One shaft carries a handwheel and drives three planets. Put zero at the inner face of its ball bearing (6002, 15 mm bore, 9 mm wide), with plus toward the hand.

- Backing disc: 15 mm bore, from 9 to 24.
- Handwheel: 14 mm bore from 24 to 43, 5 mm key 16 mm long, clamped by a washer and an M5 end screw.
- Planets: module 1, 18 teeth, 12 mm wide, from -16.8 to -4.8, on an 18 mm radius.
- Worm shaft: its 7.98 mm nose, from -17 to -7, turns at a quarter of the speed and can steady this shaft through a bought bush, 8 x 10 x 9.5 mm with a 1 mm flange.

The hand gives 1.1 N m and pushes sideways with 40 N, 80 mm out. It runs in grease; 30 a year.

A single short bearing can't hold the shaft against a hand 80 mm out, so the worm's nose steadies the inner end. It takes about 40 x 75 / 15.5 = 195 N, or 2.6 MPa on the bush.

The sun gear is cut on the shaft itself. 18 teeth of module 1 have a root of 15.5 mm, too small for a keyed bore beside the 10 mm hole for the bush; 2.75 mm of wall is left. The gear is 15.5 mm long and meets 10.7 mm of the planets' 12 mm; the bush's flange needs the rest. Its tooth ends form the bearing's shoulder, and since the bearing seat is 15 mm, less than the root, the hob runs out freely over it.

The thin wall and the keyed end call for 42CrMo4, turned, hobbed and ground on its seats. The handwheel's seat steps down to 13.98 mm, with a 5 mm keyway and an M5 thread 12 mm deep.

The model, in FreeCAD:

```python
"""Crank shaft. The sun is cut on its inner end, with a tooth on +x.

z runs toward the hand; the brief's zero, the ball bearing's inner face, is at z = 240.
Of TILT_DRIVE's values only housing shapes this shaft.
"""

import math
import FreeCAD as App
import Part
from FreeCAD import Vector

SLIP = 0.02
EDGE = 0.5  # broken edges
PRESSURE_ANGLE = 20
SPUR_MODULE = 1
SUN_TEETH = 18
FLOAT = 0.5  # gap between the bush's flange and the worm shaft's shoulder
THRUST_T = 10
SPIGOT_END = 3
THRUST_SINK = 2
NUT_L = 12
NUT_Z = SPIGOT_END - THRUST_SINK + THRUST_T
BEARING_BORE = 15
BEARING_Z = 55
CARRIER_Z = NUT_Z + NUT_L + 2
CARRIER_T = 13
PILOT_D = 8
PILOT_L = 10
PILOT_WALL = 1
SUN_Z = CARRIER_Z + CARRIER_T + FLOAT + PILOT_WALL
HUB_FROM = 79
CRANK_SEAT_D, CRANK_SEAT_L, CRANK_KEY = 14, 18, (5, 5, 16, 3)  # DIN 6885
HOUSING = 185  # the drive housing's back
POINT = 0.3  # a drill's point, in diameters

AXIS = Vector(0, 0, 1)


def polar(r, angle):
    return Vector(r * math.cos(math.radians(angle)), r * math.sin(math.radians(angle)), 0)


def half_section(corners):
    """Half of a turned piece from corners (diameter, z); a third number chamfers that corner."""
    points = [Vector(c[0] / 2, 0, c[1]) for c in corners]
    path = []
    for k, (corner, p) in enumerate(zip(corners, points)):
        if len(corner) > 2:
            a = (points[k - 1] - p).normalize()
            b = (points[(k + 1) % len(points)] - p).normalize()
            path += [p + a * corner[2], p + b * corner[2]]
        else:
            path.append(p)
    return Part.Face(Part.makePolygon(path + [path[0]]))


def hole_shape(m, pitch, depth):
    """What a tapped hole takes away, from z = 0 downward."""
    d = round(m - pitch + 0.01, 1)
    bottom = -depth - 3 * pitch
    corners = [(0, 1), (m, 1), (m, -depth), (d, -depth), (d, bottom), (0, bottom - POINT * d)]
    return half_section(corners).revolve(Vector(), AXIS, 360)


def tooth_gap(module, teeth, depth=1.25):
    """The involute gap after the tooth on +x, so many modules deep under the pitch circle."""
    pitch_r = module * teeth / 2
    base, root = pitch_r * math.cos(math.radians(PRESSURE_ANGLE)), pitch_r - depth * module
    radii = (max(root, base), pitch_r, pitch_r + 1.25 * module)

    def involute(a):
        return math.degrees(math.tan(a) - a)

    half = [90 / teeth - involute(math.radians(PRESSURE_ANGLE)) + involute(math.acos(base / r)) for r in radii]
    left, right = ([polar(r, 180 / teeth + way * h) for r, h in zip(radii, half)] for way in (1, -1))
    floor = [polar(root, 180 / teeth + way * half[0]) for way in (1, -1)] if root < base else []
    bottom = [left[0], *floor, right[0]]
    edges = [
        Part.Arc(*right).toShape(),
        Part.LineSegment(right[2], left[2]).toShape(),
        Part.Arc(*left[::-1]).toShape(),
    ]
    edges += [Part.LineSegment(p, q).toShape() for p, q in zip(bottom, bottom[1:])]
    return Part.Face(Part.Wire(edges))


def keyway(key, d, z):
    """A shaft's keyway on +x, with round ends."""
    x, r, h = d / 2 - key[3], key[0] / 2, (key[2] - key[0]) / 2
    a, b = Vector(x, -r, z - h), Vector(x, -r, z + h)
    c, e = Vector(x, r, z + h), Vector(x, r, z - h)
    slot = Part.Wire([
        Part.LineSegment(a, b).toShape(),
        Part.Arc(b, Vector(x, 0, z + h + r), c).toShape(),
        Part.LineSegment(c, e).toShape(),
        Part.Arc(e, Vector(x, 0, z - h - r), a).toShape(),
    ])
    return Part.Face(slot).extrude(Vector(key[1], 0, 0))


def crank_end():
    """Corners of the seats of ball bearing and handwheel."""
    seat, end = HOUSING + HUB_FROM - 0.5, HOUSING + HUB_FROM + CRANK_SEAT_L
    return [
        (BEARING_BORE, HOUSING + BEARING_Z),
        (BEARING_BORE, seat - 1),
        (CRANK_SEAT_D - SLIP, seat),
        (CRANK_SEAT_D - SLIP, end, EDGE),
        (0, end),
    ]


def crank_shaft_section():
    face, shoulder = HOUSING + SUN_Z, HOUSING + BEARING_Z
    tip, bore = SPUR_MODULE * (SUN_TEETH + 2), PILOT_D + 2 * PILOT_WALL
    return half_section([
        (0, face + PILOT_L),
        (bore, face + PILOT_L),
        (bore, face, PILOT_WALL),
        (tip, face, EDGE),
        (tip, shoulder),
        *crank_end(),
    ])


shaft = crank_shaft_section().revolve(Vector(), AXIS, 360)
shaft.rotate(Vector(), AXIS, 180 / SUN_TEETH)  # the seam falls in a tooth gap

gap = tooth_gap(SPUR_MODULE, SUN_TEETH).extrude(Vector(0, 0, BEARING_Z - SUN_Z))
gap.translate(Vector(0, 0, HOUSING + SUN_Z))
gaps = [gap.rotated(Vector(), AXIS, k * 360 / SUN_TEETH) for k in range(SUN_TEETH)]
shaft = shaft.cut(gaps)

shaft = shaft.cut(keyway(CRANK_KEY, CRANK_SEAT_D, HOUSING + HUB_FROM + CRANK_SEAT_L / 2))

# handwheel screw
screw_hole = hole_shape(5, 0.8, 12)
screw_hole.translate(Vector(0, 0, HOUSING + HUB_FROM + CRANK_SEAT_L))
shaft = shaft.cut(screw_hole)

result = shaft
Part.show(result)
```
